Design the body of a plug-in vacuum nozzle. It guides a sprung hollow plunger and latches in a holder at any angle. Datum: the face that seats on the holder; forward is toward the part being picked.

Behind the datum is the holder's socket, Ø8 H7 and 10.5 deep. Three Ø3 balls, centred 5 mm back and 5 mm from the axis, are pressed inward there and must draw the body onto its seat.

The plunger is Ø2.98. Its rear end lies at the datum and moves 2 mm back. A hardened Ø1.5 m6 × 8 pin crosses it 2.2 mm ahead of the datum and stops it; the pin must hold, seal and still be removable. The plunger's spring, Ø4 outside and Ø3.4 inside, stands on the body's front end at 10.8.

A plastic grip is moulded round the front, Ø7 inside, from 4.8 to 10.8, and is pulled with up to 30 N. Tip pushes reach 10 N. We make 5,000 a year for indoor machines.

The latch has to work at any angle, so its groove runs right round the shank. That makes the body a lathe part with one cross hole. Stainless steel 303 cuts well and needs no coating.

The shank is Ø7.98 and 10 mm long, with a long lead-in that lifts the balls. The groove has 30° ramps and a Ø6.7 waist. The balls touch only the rear ramp and stay 0.15 mm clear of the waist, so their push pulls the Ø10 shoulder onto the seat.

A reamed Ø3 bore guides the plunger over 10.8 mm at rest. It runs on 3.7 mm behind the datum, room enough for the 2 mm stroke. Behind it a Ø4 chamber shortens the reaming.

The cross hole is reamed to 1.49 mm right through. The pin grips for 2.5 mm on each side and can be driven out from either end.

The front spigot is Ø7 with a groove 1.5 mm wide and 0.5 mm deep, which the plastic fills so that it can't be pulled off.

CAD program (build123d, mm):

```python
"""Nozzle body."""

import math
from build123d import *

SLIP = 0.02  # comes off every made diameter that slides into an H7 bore
EDGE = 0.2
SHANK_D = 8
SHANK_L = 10
BALL_D, BALL_R, BALL_BACK = 3, 5, 5  # diameter; centre from the axis and behind the seat
DRILL_POINT = 118
BODY_D, BODY_L = 10, 4.8
SPIGOT_D, SPIGOT_L, SPIGOT_GROOVE_D, SPIGOT_GROOVE_W = 7, 6, 6, 1.5
CHAMBER_D, CHAMBER_L = 4, 6
SHANK_LEAD = 0.8
RAMP_ANGLE, WAIST_D, WAIST_W = 30, 6.7, 0.8  # greased, it pulls off at 6 N and slips round at 5 N mm; dry, it pulls off at 25 N
GUIDE_PIN_Z = 2.2
GUIDE_HOLE = 1.49  # reamed through: the pin is pressed in dry, seals both mouths, and can be driven out for cleaning
PLUNGER_D = 3


def tan(degrees):
    return math.tan(math.radians(degrees))


def polar(radius, degrees):
    return radius * math.cos(math.radians(degrees)), radius * math.sin(math.radians(degrees))


def point_length(diameter):
    """Height of the cone that a drill leaves."""
    return diameter / 2 / tan(DRILL_POINT / 2)


def half_section(*corners):
    """The section of a round piece through corners (diameter, z)."""
    with BuildSketch(Plane.XZ) as section:
        with BuildLine():
            Polyline([(d / 2, z) for d, z in corners], close=True)
        make_face()
    return section.sketch


def radial(angle, z):
    """A plane through the axis whose normal points outward at that angle."""
    return Plane((0, 0, z), x_dir=(0, 0, 1), z_dir=(*polar(1, angle), 0))


def spigot_corners():
    """Corners (diameter, z) of the grooved spigot inside the plastic grip, from its root."""
    a, b = (SPIGOT_L - SPIGOT_GROOVE_W) / 2, (SPIGOT_L + SPIGOT_GROOVE_W) / 2
    return [(SPIGOT_D, 0), (SPIGOT_D, a), (SPIGOT_GROOVE_D, a), (SPIGOT_GROOVE_D, b), (SPIGOT_D, b), (SPIGOT_D, SPIGOT_L)]


def groove_corners():
    """Corners (diameter, z) of the groove for the balls; its rear ramp touches them when the nozzle is seated."""
    shank = SHANK_D - SLIP
    under_ball = BALL_R - BALL_D / 2 / math.cos(math.radians(RAMP_ANGLE))
    foot, ramp = (under_ball - WAIST_D / 2) / tan(RAMP_ANGLE) - BALL_BACK, (shank - WAIST_D) / 2 / tan(RAMP_ANGLE)
    return [(shank, foot - ramp), (WAIST_D, foot), (WAIST_D, foot + WAIST_W), (shank, foot + WAIST_W + ramp)]


def shank_corners(grooved=True):
    shank = SHANK_D - SLIP
    return [(shank - 2 * SHANK_LEAD, -SHANK_L), (shank, 2 * SHANK_LEAD - SHANK_L), *(groove_corners() if grooved else []), (shank, 0),
            (BODY_D - 2 * EDGE, 0), (BODY_D, EDGE), (BODY_D, BODY_L)]


with BuildPart() as body:
    revolve(half_section(*shank_corners(), *[(d, BODY_L + z) for d, z in spigot_corners()], (PLUNGER_D + 2 * EDGE, BODY_L + SPIGOT_L),
                         (PLUNGER_D, BODY_L + SPIGOT_L - EDGE), (PLUNGER_D, CHAMBER_L - SHANK_L + point_length(CHAMBER_D - PLUNGER_D)),
                         (CHAMBER_D, CHAMBER_L - SHANK_L), (CHAMBER_D, -SHANK_L)), Axis.Z)
    with Locations(radial(90, GUIDE_PIN_Z)):
        Cylinder(GUIDE_HOLE / 2, 2 * BODY_D, mode=Mode.SUBTRACT)

result = body.part
```
